This part presses a propeller's hub onto a motor.

- Hub: 8 to 11 mm thick, with four screw holes on a 23 mm circle.
- Motor: a boss 31 mm across with four blind M4 threads. Screws must enter at least 6 mm and at most 9 mm.
- One screw length, M4 × 20 with 7 mm heads, must serve every hub.
- When no propeller is fitted, the part is stored on the boss with four M4 × 10 screws, over a central pilot of 10 mm diameter and 2.8 mm height.
- Load: 168 N of thrust away from the motor, and the clamping that passes 6 N m of torque.
- Outdoors, up to 4,000 rpm.
- 1,500 a year.

The screws settle the thickness. With an 11 mm hub, 20 - 11 - 6 leaves 3 mm; with an 8 mm hub, 20 - 8 - 9 also leaves 3 mm. So the plate is 3 mm thick and one screw length serves the whole range.

Its diameter is 31 mm, like the boss. The screw heads reach out to radius 15 mm and so bear fully on the flat inside the 0.3 mm edge chamfer. The holes are 4.5 mm, which gives the screws some freedom in the hub.

The bore of 10.1 mm slips over the pilot for storage, and the plate's top then stands just above the pilot's end.

Thrust adds only 42 N to each screw. The clamping is the greater load: 6 N m at the screws' radius of 11.5 mm is 522 N, which at a friction of 0.15 takes 870 N from each screw. Together that is 912 N on the 17 mm² under a head, or 53 MPa. 6061-T6 aluminium yields at about 240 MPa, so it is strong enough. I turn the clamping face and bore together on the bar, face the parted side, drill the four holes in a jig and anodise the plate against the weather.

The part in CadQuery (millimetres):

```python
"""Clamp plate. Goes over the propeller's hub; without one it is parked on the boss.

Drawn as parked: z = 0 is the motor's mounting face, the boss ends at z = 38, and +z points away from the motor.
"""

import cadquery as cq

CLEARANCE = {3: 3.2, 4: 4.5}
EDGE = 0.3  # broken edges and lead-ins
BOSS_R = 15.5
PROP_Z = 38
PROP_HOLES, PROP_THREAD, PROP_CIRCLE = 4, 4, 23  # propeller hub 4 x M4 on 23
PLATE_T, PLATE_BORE = 3, 10.1


plate = (
    cq.Workplane("XY", origin=(0, 0, PROP_Z))
    .circle(BOSS_R)
    .extrude(PLATE_T)
    .edges("%CIRCLE")
    .chamfer(EDGE)
    .faces(">Z")
    .workplane()
    .hole(PLATE_BORE)
    .faces("<Z")
    .edges(cq.selectors.RadiusNthSelector(0))
    .chamfer(EDGE)
    .faces(">Z")
    .workplane()
    .polarArray(PROP_CIRCLE / 2, 0, 360, PROP_HOLES)
    .hole(CLEARANCE[PROP_THREAD])
)

result = plate
```
